Please draw the tube in the middle of a walking-assist joint drive. It turns with the output at up to 60 rpm, centres the gear's flexible cup, and gives the rear seal something to run on. Leave a straight way of at least 7 mm through it. Distances run rearward from the output flange's bolting face:
- -3 to 0 mm: flange spigot, 8 mm bore, whose step stops the tube.
- 0 to 6 mm: flange bore, 10.98 mm, which has to hold the tube.
- 6 to 9 mm: cup bore, 11 mm.
- 9 to 10.5 mm: washer, 11.3 mm bore.
- 19 to 39.7 mm: motor rotor, 11.5 mm bore, up to 6,000 rpm, not to be touched.
- 42.5 to 45.5 mm: lip seal for a 10 mm shaft, fitted over the tube's free end.
- 45.5 to 46.5 mm: fixed liner, 10.5 mm bore.

The gear's torque bypasses the tube. Grease outside, room air inside. Twenty a year.

With no torque to carry, the tube's diameters follow from what surrounds it. The first 10.5 mm is 11 mm across: it presses 0.02 mm tight into the flange and goes on to centre the cup, so both sit on one turned diameter. Behind that it drops to 10 mm, which suits the seal and leaves 0.75 mm to the spinning rotor.

The bore is 8 mm, so the wall is 1.5 mm at the press fit and 1 mm along the rest. I choose 303 stainless steel, because it turns well to a seal finish and does not rust from the air in the bore. The bar is drilled first, then both outside diameters are turned on the centre in one chucking, so that the seal runs true to the cup.

The tube is 46.5 mm long. Its last 1.2 mm tapers to 9 mm, so the seal's lip slides on without being cut.

The part in CadQuery (millimetres):

```python
"""Hollow shaft. It lines the bore, centres the cup and turns with the output.

Z runs rearward. The flange's bolting face, the brief's zero, lies at z = -18.
"""

import cadquery as cq

OUTPUT_Z = -18
CUP_BORE = 11
CUP_BOSS_T = 3
CUP_Z = -12
CLAMP_T = 1.5
TUBE_D, TUBE_BORE, TUBE_Z = 10, 8, (OUTPUT_Z, 28.5)

# (radius, z) points
TUBE_OUTSIDE = [
    (CUP_BORE / 2 - 0.5, TUBE_Z[0]),
    (CUP_BORE / 2, TUBE_Z[0] + 0.5),
    (CUP_BORE / 2, CUP_Z + CUP_BOSS_T + CLAMP_T),
    (TUBE_D / 2, CUP_Z + CUP_BOSS_T + CLAMP_T + 1),
    (TUBE_D / 2, TUBE_Z[1] - 1.2),
    (TUBE_D / 2 - 0.5, TUBE_Z[1]),
]
TUBE_INSIDE = [(TUBE_BORE / 2, z) for z in TUBE_Z]

tube = (
    cq.Workplane("XZ")
    .polyline(TUBE_OUTSIDE + TUBE_INSIDE[::-1])
    .close()
    .revolve(360, (0, 0, 0), (0, 1, 0))
)

result = tube
```
